Design the rear shell of a toy robot's round head, 24.8 mm in radius. Datum: head centre, x to its left, y back, z up.

- Front shell: meets it at y = 0. Screw bosses for 2 mm screws at x ±13, z 13 and x ±7.5, z −18.8; a crown lip 24 long, 1.2 high, 0.9 thick.
- Speaker: 20 × 3, facing back, rim at y 8.8, z 10.2.
- Slide switch: 3.7 × 8.6, top face at y 17.6, x 13.2, z 4.
- Three LR44 cells: 11.6 across, 16.2 long together, lying along x at y 10.8, z −8.4, between two sprung plates 0.2 thick and 8.6 wide. Their solder tails, 2 wide, run forward through the bay's floor.
- Cell door: x ±10.8 at its top and ±9.2 at its lower corners, z −14.8 to −1.6, with an M2 screw at z −18.3, opened often. A tab 3 wide at its top hooks behind the wall, at y 20.3 to 21.7 and up to z −1.1.
- Neck post: 5 mm stem with a 7.2 × 2.4 key at z −25.4 to −23.9; half lies here.
- Ears: side openings about 37 across.
- Leads: four of 0.8 mm, from here to the board in the front shell.

Children handle it. 200,000 a year.

One piece has to locate speaker, switch, cells and door, so I injection mould it in white ABS with a 1.9 mm wall. The cell bay and screw wells open backward and the speaker seat forward, each along the mould's pull.

The bay is 19.8 mm long. That leaves 3.6 mm beyond the cells for the two springs. Low lips at each end form a 0.3 mm slot, which holds the 0.2 mm plate against the end wall. The plates go in from behind, so the bay's mouth has to be as wide as they are. It would run about 0.5 mm past a door that reaches only x ±9.2 at its lower corners, and leave slits there. I therefore ask the door's designer to reach x ±10.4, z −14.8 at those corners, which takes the lower edge to z −15.9 in the middle. The opening is drawn to suit, 0.1 mm larger all round, and the door then laps the mouth by about 0.7 mm. The door as briefed would leave a gap of about 1.2 mm along its lower edge, so its designer must agree before the moulds are cut.

The speaker drops into a 20.2 mm ring, 2.4 deep, and rests on a narrow ledge. Thirteen holes of 1.6 mm let the sound out.

The screw heads seat 1.6 mm behind the seam, so short screws reach the front bosses. The door's screw would soon wear a thread in ABS, so a 6 mm boss has a blind 2.7 mm hole for a brass insert 3 mm across, set with heat. In a hole as wide as the insert, the knurls would have nothing to bite and the door could pull off with its screw. A fork on the front of the bay keeps the leads away from seam and screws.

The part in build123d (millimetres):

```python
"""Head rear."""

import math
from functools import cache
from build123d import *

DRAFT = 1  # degrees, plastics
GAP = 0.1  # round covers and trapped pieces
LEAD_IN = 0.3  # chamfer on the lips that hold the contacts
HEAD_ROWS = [(0, 24.8, 2.5, 0.4), (4, 24.5, 2.5, 0.4), (8, 23.7, 2.6, 0.3), (11.6, 22.5, 2.7, 0.2), (14.8, 20.8, 2.7, 0.1), (17.5, 18.8, 2.2, 0), (19.6, 16.4, 0.9, 0), (21.2, 13.6, 0, 0)]
HEAD_R = HEAD_ROWS[0][1]
HEAD_WALL = 1.9
SLEEVE_D, SLEEVE_END = 9.2, -26.9
CHIN_ROWS = [(221, 5.6, 11, -0.4), (223.5, 4, 12.4, 0.6), (227.5, 3.1, 13, 1.25), (233, 2.8, 12.6, 1.4), (242, 2.7, 11.3, 1.3),
             (253, 2.6, 10.1, 0.8), (262, 2.6, 9.7, 0.6), (273, 2.6, 9.6, 0.6), (285, 3.2, 9, -0.4)]
CHIN_SECTION = [(0, 0), (0.08, 0.5), (0.17, 0.86), (0.3, 0.99), (0.5, 1), (0.7, 0.99), (0.83, 0.86), (0.92, 0.5), (1, 0)]  # shares of width and height
CHIN_ROOT = 0.7  # how far a pad is sunk in the wall
HEAD_SCREWS = [(13, 13), (7.5, -18.8)]  # x, z on the left
LIP = (12, 1.2, 0.9)  # half length, height, thickness of the lip along the crown
NECK_KEY = (7.2, 2.4, -25.4, -23.9)  # length, width, bottom, top
SPEAKER_D = 20
SPEAKER_Y = 8.8
SPEAKER_Z = 10.2
SEAT_DEPTH, RING_WALL = 2.4, 1.2
SOUND_HOLE, SOUND_Z, SOUND_RINGS = 1.6, 10.8, ((3.1, 6, 0), (5.6, 6, 30))  # radius, count, first angle
CELL_Y, CELL_Z = 10.8, -8.4
BAY_HALF, BAY_HEIGHT, BAY_WALL = 9.9, 11.8, 1.6
BAY_FLOOR = CELL_Y - BAY_HEIGHT / 2
CONTACT_WIDTH = 8.6
CONTACT_TIGHT = 0.06
CONTACT_SLOT, CONTACT_OPEN, CONTACT_LIP = 0.3, 6.6, (1, 9)  # the lips: thickness, and y of their top, below the cells' way in
CONTACT_TAIL = (2, 6)
LEAD_CLIP, CLIP_SIZE = (-7, -3.4), (3, 1.5, 1.2, 2.4)  # x, z of the fork that grips four leads; length, gap, prong, height
DOOR = (10.8, -15.3, -1.6, 1.3)  # half width, bottom, top, thickness
DOOR_SCREW_Z = -18.3
DOOR_LUG_D = 6.2
DOOR_LUG_FLOOR = 9
INSERT, INSERT_BOSS = (3, 3), 6  # diameter, length
INSERT_HOLE = 2.7  # narrower than the insert, whose knurls melt into the plastic
DOOR_APEX = Vector(0, 0, -2.5)  # its edges flare from this point
DOOR_TAB = (3, 20.3, 21.7, -1.1)  # width, from and to y, top
SWITCH = (3.7, 8.6, 3.6)  # SS12D00: width, length, height
SWITCH_AT = Vector(13.2, 17.6, 4)  # middle of its top face
KNOB = 1.5
SWITCH_TRAVEL = 2
SCREWS = {2: (3.8, 1.66, 1.6, 2.3, 4.2, 4.2), 1.7: (3.2, 1.41, 1.35, 1.9, 3.5, 3.8)}
HEAD_SCREW_SEAT, WELL_MOUTH = 1.6, 8  # y of the screw heads, and where the lower wells open downward
EAR_PLANE, EAR_APEX = 18.4, -15
EAR_OUTLINE = [(0, 18), (-7, 16.4), (-12.2, 12.6), (-15.6, 7.2), (-17.2, 0), (-18.4, -6), (-19.7, -11), (-19.7, -15.2), (-17, -18.2), (-11.5, -19.3), (-5, -19.5),
               (0, -19.4), (8, -17.8), (14.4, -12.4), (17.8, -3.5), (17.4, 5), (13.1, 12.4), (6.8, 16.6)]
NECK_STEM_D = 5


def front(y=0.0):
    """A sketch plane at y with x and z as seen from the front; it extrudes toward -y."""
    return Plane.XZ.offset(-y)


def block(x, y, z):
    """A box between the pairs of coordinates x, y and z."""
    return Solid.make_box(*(abs(b - a) for a, b in (x, y, z)), Plane((min(x), min(y), min(z))))


def pin(start, way, d, length, draft=0.0):
    """A round pin or hole from start along way, which narrows by the draft."""
    plane, tip = Plane(start, z_dir=way), d / 2 - length * math.tan(math.radians(draft))
    return Solid.make_cone(d / 2, tip, length, plane) if draft else Solid.make_cylinder(d / 2, length, plane)


def both(half):
    """The corners of a figure that is symmetric about x = 0, from those of its half."""
    return [*half, *((-x, z) for x, z in reversed(half))]


def even(rows, count):
    """Rows at even steps, on curves that pass through the given ones and never overshoot them."""
    steps = [math.hypot(b[0] - a[0], max(abs(v - u) for u, v in zip(a[1:], b[1:]))) for a, b in zip(rows, rows[1:])]
    rates = [[(v - u) / h for u, v in zip(a, b)] for a, b, h in zip(rows, rows[1:], steps)]
    slopes = [rates[0], *([2 * p * q / (p + q) if p * q > 0 else 0 for p, q in zip(a, b)] for a, b in zip(rates, rates[1:])), rates[-1]]
    out = []
    for i in range(count):
        s, k = i * sum(steps) / (count - 1), 0
        while k < len(steps) - 1 and s > steps[k]:
            s, k = s - steps[k], k + 1
        t, h = s / steps[k], steps[k]
        out.append([(1 + 2 * t) * (1 - t) ** 2 * a + t * (1 - t) ** 2 * h * p + t * t * (3 - 2 * t) * b + t * t * (t - 1) * h * q for a, b, p, q in zip(rows[k], rows[k + 1], slopes[k], slopes[k + 1])])
    return out


def outline(corners, radius=0.0):
    """A polygon with rounded corners."""
    with BuildSketch() as figure:
        with BuildLine():
            Polyline(*corners, close=True)
        make_face()
        if radius:
            fillet(figure.vertices(), radius)
    return figure.sketch


def head_ring(r, chin, brow, turn):
    """A point (y, z) of a section of the head; turn 0 is straight back, 90 up."""
    turn = math.radians(turn % 360)
    r += (brow if math.pi / 2 < turn < math.pi else chin if math.pi < turn < 1.5 * math.pi else 0) * math.sin(2 * turn) ** 2
    return r * math.cos(turn), r * math.sin(turn)


@cache
def oval(grow=0.0):
    """The head's surface, moved out by grow."""
    rows = [(-x, *rest) for x, *rest in HEAD_ROWS[:0:-1]] + HEAD_ROWS
    sections = []
    for k, (x, r, chin, brow) in enumerate(rows):
        a, b = rows[max(k - 1, 0)], rows[min(k + 1, len(rows) - 1)]
        slope = math.atan2(a[1] - b[1], b[0] - a[0])
        points = [(x + grow * math.sin(slope), *head_ring(r + grow * math.cos(slope), chin, brow, turn)) for turn in range(30, 390, 15)]
        sections.append(Wire([Edge.make_spline(points, periodic=True, parameters=list(range(len(points) + 1)))]))
    return Solid.make_loft(sections)


def head_row(x):
    """Radius, chin and brow of the head's section at x."""
    a, b = next((a, b) for a, b in zip(HEAD_ROWS, HEAD_ROWS[1:]) if abs(x) <= b[0])
    return [u + (v - u) * (abs(x) - a[0]) / (b[0] - a[0]) for u, v in zip(a[1:], b[1:])]


def on_face(x, z):
    """The point of the head's front surface at x and z."""
    row = head_row(x)
    return Vector(x, min((head_ring(*row, turn / 4) for turn in range(360, 1080)), key=lambda p: abs(p[1] - z))[0], z)


def flared(sketch, apex, near, far):
    """A solid whose walls run from the apex through a sketch, between two shares of that distance."""
    wire = sketch.face().outer_wire()
    return Solid.make_loft([wire.transform_geometry(Matrix([[f, 0, 0, apex.X * (1 - f)], [0, f, 0, apex.Y * (1 - f)], [0, 0, f, apex.Z * (1 - f)]])) for f in (near, far)], ruled=True)


@cache
def ear_cone(size=1.0, far=1.5):
    """The flared prism of the left ear's outline."""
    with BuildSketch(Plane.YZ.offset(EAR_PLANE)) as figure:
        with BuildLine():
            Spline(*[(y * size, z * size) for y, z in EAR_OUTLINE[14:] + EAR_OUTLINE[:14]], periodic=True)
        make_face()
    return flared(figure.sketch, Vector(EAR_APEX, 0, 0), 0.75, far)


@cache
def chin_pad():
    """The left one of the two soft ridges that run under the chin."""
    sections = []
    for turn, start, end, height in even(CHIN_ROWS, 17):
        points = []
        for across, rise in CHIN_SECTION:
            x = start + (end - start) * across
            r, chin, brow = head_row(x)
            points.append(Vector(x, *head_ring(r - CHIN_ROOT + (height + CHIN_ROOT) * rise, chin, brow, turn)))
        sections.append(Wire([Edge.make_spline(points, parameters=[across for across, _ in CHIN_SECTION]), Edge.make_line(points[-1], points[0])]))
    return Solid.make_loft(sections)


@cache
def head_skin(side):
    """The front (-1) or rear (1) half of the head, with the chin pads and the neck sleeve."""
    with BuildPart() as skin:
        add(oval())
        add(pair(chin_pad()))
        add(pin((0, 0, SLEEVE_END), (0, 0, 1), SLEEVE_D, 5))
        split(bisect_by=Plane((0, 0, 0), z_dir=(0, side, 0)))
    return skin.part


def pair(shape):
    """A shape on the left side and its mirror image on the right."""
    return [shape, shape.mirror(Plane.YZ)]


def tapered(sketch, plane, length, draft):
    """A drafted extrusion along the plane's normal, backward for a negative length; a positive draft narrows it."""
    with BuildPart() as part:
        extrude(plane * sketch, abs(length), dir=plane.z_dir * math.copysign(1, length), taper=draft)
    return part.part


def oblong(x, z, radius=0.0):
    """A rectangle between the pairs of coordinates."""
    return outline([(x[0], z[0]), (x[1], z[0]), (x[1], z[1]), (x[0], z[1])], radius)


def neck_seat():
    """The room for the neck post's stem and key."""
    length, width, bottom, top = NECK_KEY
    return [pin((0, 0, SLEEVE_END - 1), (0, 0, 1), NECK_STEM_D + 0.04, 6), block((-length / 2 - 0.05, length / 2 + 0.05), (-width / 2 - 0.02, width / 2 + 0.02), (bottom - 0.05, top + 0.05))]


HEAD_BOSSES = [(s * x, z) for x, z in HEAD_SCREWS for s in (1, -1)]
SOUND_HOLES = [(0, SOUND_Z), *((r * math.cos(a), SOUND_Z + r * math.sin(a)) for r, n, first in SOUND_RINGS for k in range(n) for a in [math.radians(first + k * 360 / n)])]
BAY_Z = (CELL_Z - BAY_HEIGHT / 2, CELL_Z + BAY_HEIGHT / 2)


def door_prism(grow=0.0):
    """The cell door's outline, with edges square to the surface; its lower corners cover those of the bay's mouth."""
    half, bottom, top, _ = DOOR
    seen = lambda x, z: Vector(0, DOOR_APEX.Z) + Vector(x, z - DOOR_APEX.Z) * (20 / -on_face(x, abs(z)).Y)
    (x0, z0), (x1, z1) = ((p.X + grow, p.Y + s * grow) for p, s in ((seen(half - 0.3, bottom + 0.4), -1), (seen(half, top), 1)))
    return flared(front(20) * outline(both([(x0, z0), (x1, z1)]), 1.5 + grow), DOOR_APEX, 0.5, 1.4)


def door_lug(grow=0.0, beyond=0.0):
    """The lug for the door's screw; beyond opens its pocket toward the neck and the bay."""
    half = DOOR_LUG_D / 2 + grow
    with BuildSketch() as lug:
        add(oblong((-half, half), (DOOR_SCREW_Z - half - beyond, BAY_Z[0] - 0.2 + beyond / 4)))
        fillet(lug.vertices().group_by(Axis.Y)[0], 2)
    return lug.sketch


def bay_room():
    """The cell bay, with two low lips at each end that make a slot for the contact."""
    (thick, top), slot, edge = CONTACT_LIP, BAY_HALF - CONTACT_SLOT, (CONTACT_WIDTH - CONTACT_TIGHT) / 2
    quarter = [(BAY_HALF, edge), (slot - thick, edge + thick), (slot - thick, BAY_HEIGHT / 2)]
    plan = outline(both([(x, CELL_Z - z) for x, z in reversed(quarter)] + [(x, CELL_Z + z) for x, z in quarter]))
    with BuildPart() as lips:
        for s in (1, -1):
            add(tapered(oblong((slot - thick, slot), (CELL_Z + s * CONTACT_OPEN / 2, CELL_Z + s * (edge + 2 * thick))), front(BAY_FLOOR), BAY_FLOOR - top, 0.5))
        chamfer(lips.faces().group_by(Axis.Y)[-1].edges().group_by(Axis.X)[0], LEAD_IN)
    with BuildPart() as room:
        add(tapered(plan, front(BAY_FLOOR), -22, -0.5))
        add(pair(lips.part), mode=Mode.SUBTRACT)
    return room.part


def lead_clip():
    """A fork on the bay's floor that keeps the leads clear of the seam and the screws."""
    (x, z), (length, gap, prong, height) = LEAD_CLIP, CLIP_SIZE
    return [tapered(oblong((x - length / 2, x + length / 2), (z + s * gap / 2, z + s * (gap / 2 + prong))), front(BAY_FLOOR - BAY_WALL), height, DRAFT) for s in (1, -1)]


def tab_window():
    """The window under which the door's tab hooks."""
    return tapered(oblong((-DOOR_TAB[0] / 2 - 0.1, DOOR_TAB[0] / 2 + 0.1), (BAY_Z[1] - 0.5, DOOR_TAB[3] + 0.1)), front(DOOR_TAB[2] + 0.1), 19.5, -0.7)


_, _, _, clear, counterbore, _ = SCREWS[2]
back, (low_x, low_z), ring_y = (0, 1, 0), HEAD_SCREWS[1], SPEAKER_Y - SEAT_DEPTH
(sx, sy, sz), boss_y = SWITCH_AT, DOOR_LUG_FLOOR - INSERT[1] - 2.2
around = lambda x, z: oblong((sx - x, sx + x), (sz - z, sz + z))
with BuildPart() as inner:
    add([
        pin((0, ring_y, SPEAKER_Z), back, SPEAKER_D + 2 * (RING_WALL + GAP), 20, -DRAFT),
        tapered(oblong((-5, 5), (SPEAKER_Z, HEAD_R)), front(ring_y), -10, -DRAFT),
        tapered(oblong((-BAY_HALF - BAY_WALL, BAY_HALF + BAY_WALL), (BAY_Z[0] - BAY_WALL, BAY_Z[1] + BAY_WALL), 1), front(BAY_FLOOR - BAY_WALL), -22, -DRAFT),
        *lead_clip(),
        *[pin((x, 0, z), back, counterbore + 2, 20, -DRAFT) for x, z in HEAD_BOSSES],
        *pair(tapered(oblong((low_x - 1.2, low_x + 2.4), (-HEAD_R, low_z)), front(LIP[1] + 0.3), -14, -DRAFT)),
        pin((0, boss_y, DOOR_SCREW_Z), back, INSERT_BOSS, 6, -DRAFT),
        tapered(oblong((-0.6, 0.6), (-HEAD_R, DOOR_SCREW_Z)), front(boss_y + 0.3), -6, -DRAFT),
        tapered(oblong((-5, 5), (-HEAD_R, BAY_Z[0])), front(DOOR_LUG_FLOOR - 1.3), -13, -DRAFT),
        tapered(oblong((sx - 4, sx + SWITCH[0] / 2 + 1), (sz - SWITCH[1] / 2 - 1.2, HEAD_SCREWS[0][1] - 2)), front(sy - 2.2), -8, -DRAFT)])
    add([pin((0, ring_y, SPEAKER_Z), back, SPEAKER_D + 2 * GAP, SEAT_DEPTH), pin((0, ring_y, SPEAKER_Z), back, SPEAKER_D - 2, 20, DRAFT)], mode=Mode.SUBTRACT)
    add(oval(-HEAD_WALL / 2), mode=Mode.INTERSECT)
with BuildPart() as shell:
    add(head_skin(1))
    add(oval(-HEAD_WALL), mode=Mode.SUBTRACT)
    add(oval(LIP[2] + 0.08 - HEAD_WALL) & block((-LIP[0] - GAP, LIP[0] + GAP), (-1, LIP[1] + GAP), (0, 30)), mode=Mode.SUBTRACT)
    add(pair(ear_cone()), mode=Mode.SUBTRACT)
    add(inner.part)
    add(door_prism(GAP) - oval(-DOOR[3]), mode=Mode.SUBTRACT)
    add([
        bay_room(),
        tapered(door_lug(GAP, 4), front(DOOR_LUG_FLOOR), -16, -DRAFT),
        pin((0, DOOR_LUG_FLOOR, DOOR_SCREW_Z), (0, -1, 0), INSERT_HOLE, INSERT[1] + 1),
        *pair(block((BAY_HALF - 1.1, BAY_HALF), (0, BAY_FLOOR + 1), (CELL_Z - CONTACT_TAIL[0] / 2 - 0.2, CELL_Z + CONTACT_TAIL[0] / 2 + 0.2))),
        tab_window(),
        tapered(around(SWITCH[0] / 2 + 0.05, SWITCH[1] / 2 + 0.05), front(sy), 14, -DRAFT),
        tapered(around(KNOB / 2 + 0.15, (KNOB + SWITCH_TRAVEL) / 2 + 0.2), front(sy - 1), -3, 0),
        tapered(oblong((sx - 1.6, sx + 1.6), (sz - 3.3, sz + 3.3), 0.8), front(sy + 1.2), -5, -3),
        *[pin((x, SPEAKER_Y + 1, z), back, SOUND_HOLE, 20) for x, z in SOUND_HOLES],
        *[pin((x, -1, z), back, clear, 4) for x, z in HEAD_BOSSES],
        *[pin((x, HEAD_SCREW_SEAT, z), back, counterbore - 0.1, 22, -DRAFT) for x, z in HEAD_BOSSES],
        *neck_seat()], mode=Mode.SUBTRACT)
    add(pair(tapered(oblong((low_x - counterbore / 2 + 0.3, low_x + counterbore / 2 - 0.3), (-HEAD_R, low_z)), front(WELL_MOUTH), -10, -DRAFT)), mode=Mode.SUBTRACT)

result = shell.part
```
